This part holds a flared PFA tube on the port of an acid valve. All distances are along the port from the valve's centre. The port has an external thread, 66 mm by 3 mm pitch, from 43 to 79 mm. Inside that a nose runs out to 91 mm, where it is 42 mm across with a 3.5 mm corner radius. The tube, 38.1 mm outside and 33.7 mm inside, is flared over the nose and leaves outwards.

The part must press the flare on the nose all round. Liquid at 5.9 bar pushes the tube off with about 740 N. Installers tighten it with a strap wrench to about 12 N·m, often in wet gloves. There are acid fumes and up to 65 °C. Stay outside 43 mm and inside 120 mm; a floor plate lies 44 mm below the port's axis. We need 1,200 a year.

PVDF bears the fumes and is stiff enough for a large thread. Moulding on an unscrewing core gives thread, seat and grip in one shot, which suits 1,200 a year.

The seat is a 45 degree cone. With the open end at 49 mm, it leaves 2.0 mm to the nose's rounded corner, against a tube wall of 2.2 mm, so the flare is squeezed by up to a tenth. Flaring thins the wall a little; the thread has 4 mm more travel to take that up. In this position 27 mm of full thread is engaged.

The outside is 76 mm, which clears the plate by 6 mm. Sixty flutes, 0.3 to 0.4 mm deep, give strap and glove a hold. They run along the mould's pull, with draft, so the nut leaves the cavity without slides. The tube passes a 38.5 mm hole with 0.4 mm play. The end past the thread steps down to 67 mm to keep its wall near 4 mm.

The part in FreeCAD (millimetres):

```python
"""Tube nut. Z runs outwards along the port from the nut's open end, which lies 49 mm from the valve's centre."""

import FreeCAD as App
import Part
from FreeCAD import Vector

DRAFT, EDGE = 0.6, 0.5
NUT_THREAD = (66, 3)  # the maker's own
TUBE_OD = 38.1
NUT_L = 58
NUT_D = 76
NUT_GRIP_L = 38
NUT_END_D = 67
FLUTES, FLUTE_D, FLUTE_DEPTH, FLUTE_START = 60, 7, 0.5, 8
NUT_HOLE, NUT_HOLE_L = TUBE_OD + 0.4, 13.5
NUT_WALL, NUT_SEAT = 4, 3.8
NUT_THREAD_L = NUT_GRIP_L - NUT_WALL


def rims(shape, *places):
    """The circular edges at each (diameter, height)."""
    circles = [e for e in shape.Edges if isinstance(e.Curve, Part.Circle)]
    return [e for e in circles for d, z in places
            if abs(e.Curve.Radius - d / 2) + (e.Curve.Center - Vector(0, 0, z)).Length < 1e-3]


grip, end, thread, hole = NUT_D / 2, NUT_END_D / 2, NUT_THREAD[0] / 2, NUT_HOLE / 2
lip, roof, flare = NUT_L - NUT_HOLE_L, NUT_L - NUT_WALL, hole + NUT_SEAT

profile = [
    (thread + 1, 0), (grip, 0), (grip - EDGE, NUT_GRIP_L), (end, NUT_GRIP_L), (end - EDGE, NUT_L), (hole + 0.2, NUT_L),
    # the thread, and a 45 degree seat that squeezes the flare on the nose by a tenth
    (hole, lip), (flare, lip - NUT_SEAT), (flare + 0.6, lip - NUT_SEAT), (flare + 0.8, roof),
    (end - NUT_WALL - EDGE, roof), (end - NUT_WALL, NUT_THREAD_L), (thread, NUT_THREAD_L), (thread, 1),
]
points = [Vector(x, 0, z) for x, z in profile]
nut = Part.Face(Part.makePolygon(points + points[:1])).revolve(Vector(0, 0, 0), Vector(0, 0, 1), 360)
nut = nut.makeFillet(3, rims(nut, (NUT_END_D - 2 * EDGE, NUT_L)))
nut = nut.makeFillet(1.5, rims(nut, (NUT_D - 2 * EDGE, NUT_GRIP_L), (NUT_HOLE + 0.4, NUT_L)))

flute = Part.makeCylinder(FLUTE_D / 2, NUT_GRIP_L)
flute.Placement = App.Placement(Vector(grip - FLUTE_DEPTH + FLUTE_D / 2, 0, FLUTE_START),
                                App.Rotation(Vector(0, 1, 0), -DRAFT))
for i in range(FLUTES):
    nut = nut.cut(flute.rotated(Vector(0, 0, 0), Vector(0, 0, 1), (180 + 360 * i) / FLUTES))

result = nut
Part.show(result)
```
